- Catches a robot's vertical arm if it overruns its stroke at full speed.
- Energy: 6.45 kg at 1 m/s, plus a little from its weight and the motor's rotor, and up to 265 N from the motor if it still pushes: about 5.5 J over 6 mm. One buffer takes it all.
- Seat: a slot-shaped pocket in the guide block's face, 26 x 10 mm with round ends, 3 mm deep.
- At the end of the normal stroke, the arm's flat end block is 10.5 mm from the guide block's face.
- Bearing collars stand 0.95 mm out of that face and must never be hit.
- Hall temperature 5 to 40 °C.
- 1,200 a year.

What matters is the distance left for stopping. A 12 mm thick pad in a 3 mm pocket stands 9 mm proud. The arm first touches it 1.5 mm past its stroke, so normal moves never wear it.

If the pad gives 6 mm, it still stands 3 mm out, 2 mm clear of the bearing collars. The rubber in the pocket has no room to bulge, so those 6 mm are two thirds of the free 9 mm. Over them, 5.5 J means a mean force of about 920 N, or 4 MPa on 232 mm². I choose NBR of 70 Shore A for that; the stiffness needs a drop test, cold and warm.

A flat shape of constant thickness can be cut from sheet by water jet. A steel-rule die would dish the sides, as the pad is thicker than it is wide. The outline is the pocket's slot less 0.1 mm all round, so the pad can be bonded in and its sides are held against sliding.

The model, in CadQuery:

```python
"""Arm buffer. 70 Shore A. It meets the end block 1.5 past the stroke, and is to take 5.5 J in 6 mm, still 2 short of the bearing collars.

The outline lies where its pocket does: x counts from the arm's middle, y from the robot's mounting face. The thickness runs along z.
"""

import cadquery as cq

STOP_W = 26
STOP_H = 10
STOP_T = 12
STOP_PLAY = 0.1
STOP_Y = 14
STOP_Z = 79


def stop_outline(play=0):
    return (
        cq.Workplane("XY")
        .center(STOP_Y, STOP_Z)
        .slot2D(STOP_W - 2 * play, STOP_H - 2 * play)
    )


pad = stop_outline(STOP_PLAY).extrude(STOP_T)

result = pad
```
